Join a robot's forearm tube to its wrist servo, rigidly and with as little mass as possible: it hangs far out on the arm. We make 40 arms a year.

Measure from the tube's end, into the tube.
- Tube: 25 mm square outside, 22 inside. Two opposite walls have 3.4 mm holes on their middles, 8 and 30 mm in. A third wall has a 16 mm cable port 19 mm in.
- Servo: its foot is 4.75 mm outside the tube's end. It has four M2.5 threads, 4.5 mm deep, 16 mm apart between the screwed walls and 12 mm apart the other way.
- A 5 mm lead runs along the tube beside the part, on the port's side, and its plug has to be turned in through the port.

The servo can stall at 4.1 N m, bending the joint toward one screwed wall or the other. Screws must be reachable with ordinary keys before or after the tube goes on.

Screwing a servo to a 1.5 mm tube wall would leave the joint loose, so a solid tongue stands in the tube and the screws draw two walls on to its edges. The tongue is 21.8 mm high in the 22 mm bore, 7 mm thick and 35 mm long. Each edge has two M3 threads, 7.5 mm deep. At 4.1 N m the two rows, 22 mm apart, carry 186 N each.

The 7 mm thickness leaves 7.5 mm beside the tongue for the 5 mm lead. A 14 mm hole opposite the port gives the plug room to turn. The weakest section is at the threads, with about 317 mm³: 13 MPa.

A head, 25 mm square and 4.75 mm thick, fills the gap to the servo and stops the tube. Its four screws go in before the tube, with their heads 0.25 mm clear of the tongue's sides.

It is milled from one piece of 6061-T6, so there is no joint between head and tongue.

The model, in CadQuery:

```python
"""Wrist tongue."""

import cadquery as cq

SIDES = (-1, 1)  # the two ways along an axis
CLEAR = {2: 2.2, 2.5: 2.7, 3: 3.4, 4: 4.5, 5: 5.5, 6: 6.6, 8: 9}  # clearance holes
PITCH = {2: 0.4, 2.5: 0.45, 3: 0.5, 4: 0.7, 5: 0.8, 6: 1, 8: 1.25, 13: 1}  # thread pitches
TAP_DRILL = {2: 1.6, 2.5: 2.05, 3: 2.5, 4: 3.3, 5: 4.2, 6: 5, 8: 6.8}
LEAD_IN = 0.5
SMALL = dict(length=46.5, width=28.5, thick=34, head=11.25, horn=20.5, proud=2, screw=2, circle=16, sides=((-4, -28), 12), foot=(16, 12), corners=((8, -32), 22))
SMALL_TAIL = SMALL["length"] - SMALL["head"]
ARM_TUBE = 25
ARM_WALL = 1.5
FOREARM = 470
FORE_TUBE_X = (38, 430)
SOCKET_BOLTS = (8, 30)
TUBE_PORT = (19, 16)
TONGUE_W, TONGUE_H, TONGUE_L, TONGUE_THREAD = 7, ARM_TUBE - 2 * ARM_WALL - 0.2, 35, 7.5  # the tube is screwed to a metal tongue in each end


def tapped(m, depth, side):
    """Blind threads, drilled three pitches deeper."""
    face = cq.Workplane("YZ", origin=(side * TONGUE_H / 2, 0, 0)).pushPoints([(0, z) for z in SOCKET_BOLTS])
    thread = face.circle(m / 2).extrude(-side * depth)
    drill = face.circle(TAP_DRILL[m] / 2).extrude(-side * (depth + 3 * PITCH[m]))
    return thread.union(drill)


def tongue(head):
    """Stands in one end of the forearm tube, along z from the head on which the tube stops. Screws draw two of the tube's walls on to its edges."""
    piece = (
        cq.Workplane("XY")
        .rect(TONGUE_H, TONGUE_W)
        .extrude(TONGUE_L)
        .faces(">Z")
        .edges()
        .chamfer(LEAD_IN)
        .union(cq.Workplane("XY").rect(ARM_TUBE, ARM_TUBE).extrude(-head))
    )
    for side in SIDES:
        piece = piece.cut(tapped(3, TONGUE_THREAD, side))
    port = (
        cq.Workplane("XZ")
        .center(0, TUBE_PORT[0])
        .circle((TUBE_PORT[1] - 2) / 2)
        .extrude(TONGUE_W / 2, both=True)
    )
    return piece.cut(port)  # room to turn the lead's plug


WRIST_HEAD = FOREARM - SMALL_TAIL - FORE_TUBE_X[1]

head_holes = (
    cq.Workplane("XY")
    .rect(*SMALL["foot"], forConstruction=True)
    .vertices()
    .circle(CLEAR[2.5] / 2)
    .extrude(-WRIST_HEAD)
)

result = tongue(WRIST_HEAD).cut(head_holes)
```
